The front face of a mobile robot's control tower carries the screen, the operating controls and the charging contacts.

Measured from the centre line (y) and the floor (z):
- The tower's steel side and top sheet is joined to its back for good. Its outline is 890 wide, upright to z = 610, then 45° to the top at z = 655, with 4 mm outer corner radii. The lower edge is at z = 50. Inside it three steel sills, 40 wide, are welded to the front at y = 0 and ±410, and screwed down to the chassis's base plate.
- Touch screen, 0.97 kg: body 226 x 138, centred at z = 565, M4 studs at ±119 and ±75.
- Controls at y = 174: 22 mm at z = 615 and 495, 19 mm at 555 and 415. At y = -174: 22 mm at 615, 555 and 495.
- Charging block, centred at z = 128, fixed by M4 screws at ±78 and ±27. Its live nuts stand at (±24, ±16) and (±60, 0) and must not touch the sheet.
- Camera hood: lead at z = 356, screws at y = ±30, z = 377.
- Indoor use, visible face. 200 a year.

The side and top sheet stiffens every edge but the lower one, and the three sills hold that to the base plate, so the front can stay flat: one laser-cut blank of 2 mm DC01 without a bend. All openings are cut in the same pass, so screen and controls line up without marking out. The corners copy the 4 mm radius of the folded sheet behind, and the weld follows an even edge.

The screen's opening is 227 x 139 mm, 0.5 mm clear all round. Control holes are 22.3 and 19.2 mm, the usual panel sizes.

Behind the charging block a window of 138 x 52 mm keeps the steel nearly 6 mm away from the live nuts. The block's own screws go into clinch nuts, because 2 mm of sheet holds too little thread. The edges are broken before welding and coating, so the paint covers them.

CAD program (OpenSCAD, mm):

```openscad
// Tower front.

$fn = 96;

BASE_Z = 50;
TOWER_HALF = 445;
TOWER_Z = 655;
TOWER_CHAMFER = 45;
TOWER_T = 2;
SCREEN_Z = 565;
SCREEN_CUT = [226, 138];
SCREEN_STUDS = [for (a = [-1, 1], b = [-1, 1]) [119 * a, 75 * b]];
CONTROL_Y = 174;
CONTROL_Z = [615, 555, 495, 415];
// for 22 mm controls, to IEC 60947-5-1, and for 19 mm buttons
BUTTON_HOLE = 22.3;
SMALL_HOLE = 19.2;
HOOD_Z = 342;
HOOD_SCREWS = [[-30, 35], [30, 35]];
HOOD_CAMERA = [-12, 14];
CHARGE_Z = 128;
CHARGE_SCREWS = [for (a = [-1, 1], b = [-1, 1]) [78 * a, 27 * b]];
CLEARANCE_M3 = 3.4;
CLEARANCE_M4 = 4.5;
CLINCH_HOLE_M4 = 5.4;

// The seven controls beside the screen: hole diameter, y, z.
CONTROLS = [
    [BUTTON_HOLE, CONTROL_Y, CONTROL_Z[0]],   // selector
    [SMALL_HOLE, CONTROL_Y, CONTROL_Z[1]],    // power button
    [BUTTON_HOLE, CONTROL_Y, CONTROL_Z[2]],   // button
    [SMALL_HOLE, CONTROL_Y, CONTROL_Z[3]],    // reset button
    [BUTTON_HOLE, -CONTROL_Y, CONTROL_Z[0]],  // button
    [BUTTON_HOLE, -CONTROL_Y, CONTROL_Z[1]],  // button
    [BUTTON_HOLE, -CONTROL_Y, CONTROL_Z[2]]   // selector
];

// A centred rectangle with rounded corners.
module oblong(size, radius) {
    offset(r = radius)
        square([size[0] - 2 * radius, size[1] - 2 * radius], center = true);
}

module holes(points, d) {
    for (p = points)
        translate(p) circle(d = d);
}

// Rounded at the shoulders and the top, square at the bottom.
module tower_shape(bottom, radius) {
    shoulder = TOWER_Z - TOWER_CHAMFER;
    top = TOWER_HALF - TOWER_CHAMFER;
    hull() {
        offset(r = radius) offset(delta = -radius)
            polygon([
                [TOWER_HALF, bottom], [TOWER_HALF, shoulder], [top, TOWER_Z],
                [-top, TOWER_Z], [-TOWER_HALF, shoulder], [-TOWER_HALF, bottom]
            ]);
        translate([-TOWER_HALF, bottom])
            square([2 * TOWER_HALF, 2 * radius]);
    }
}

module front() {
    rotate([90, 0, 90])
        linear_extrude(height = TOWER_T)
            difference() {
                tower_shape(BASE_Z, 2 * TOWER_T);

                translate([0, SCREEN_Z])
                    oblong([SCREEN_CUT[0] + 1, SCREEN_CUT[1] + 1], 1);
                // behind the charging block
                translate([0, CHARGE_Z])
                    oblong([138, 52], 5);
                // behind the hood
                translate([0, HOOD_Z + HOOD_CAMERA[1]])
                    oblong([24, 14], 5);

                for (c = CONTROLS)
                    translate([c[1], c[2]]) circle(d = c[0]);
                translate([0, SCREEN_Z])
                    holes(SCREEN_STUDS, CLEARANCE_M4);
                translate([0, HOOD_Z])
                    holes(HOOD_SCREWS, CLEARANCE_M3);
                translate([0, CHARGE_Z])
                    holes(CHARGE_SCREWS, CLINCH_HOLE_M4);
            }
}

front();
```
